In a three-limb transformer core, this upright limb carries the flux for a 10.5 kV winding of 333 turns at 50 Hz, at no more than 1.7 T and with low idle loss; each core has one at either end, 240 a year. From the limb's middle, the axes of the two yokes lie 715 mm up and down; the yokes are 340 mm high and leave a window 1090 mm high on the limb's inner side. The coils' innermost cylinder has a bore of 356 mm and must pass over the limb with a 1.5 mm bandage wound round it, and everything stands in hot oil.

The flux needs steel, and the coils' bore allows a circle of about 350 mm. A single square stack in that circle would hold 0.059 m² of steel and run at 10,500 / (4.44 × 50 × 333 × 0.059) = 2.4 T, far into saturation. Six strip widths, from 340 mm in the middle to 140 mm at the outside of a 320 mm stack, fill the circle much better: 0.085 m² at 97% steel, or 1.67 T. With its bandage the limb still passes the cylinder by 1.5 mm all round.

Grain-oriented sheet, 0.27 mm thick, keeps idle loss low as long as the flux follows the rolling direction. Both ends are therefore mitred at 45 degrees, so that the flux changes direction at the joint with the yoke. That makes the limb 1770 mm long on its outer side and 1090 mm at the window.

The strips are slit to width, sheared at the mitre and stacked, so six widths need no punching die.

The model, in FreeCAD:

```python
"""Outer limb."""

import FreeCAD as App
import Part
from FreeCAD import Vector

WINDOW_H = 1090
PACKETS = [(340, 82), (320, 141), (290, 195), (250, 243), (200, 285), (140, 320)]  # strip width, stack across it
YOKE_H, CORE_T = PACKETS[0][0], PACKETS[-1][1]
YOKE_SPAN = WINDOW_H + YOKE_H


def core_bar(shape, length):
    """Packets of strip, stepped to fill a circle and cut to a mitred shape in XZ; the sheets lie square to y."""
    packets = [
        Part.makeBox(width, stack, 2 * length, Vector(-width / 2, -stack / 2, -length))
        for width, stack in PACKETS
    ]
    bar = packets[0].multiFuse(packets[1:]).removeSplitter()  # the stack is one solid
    points = [Vector(x, -CORE_T, z) for x, z in shape]
    mitre = Part.Face(Part.makePolygon(points + points[:1])).extrude(Vector(0, 2 * CORE_T, 0))
    return bar.common(mitre).removeSplitter()


h, s = YOKE_H / 2, YOKE_SPAN / 2

result = core_bar([(h, -s - h), (h, s + h), (-h, s - h), (-h, h - s)], s + h)
Part.show(result)
```
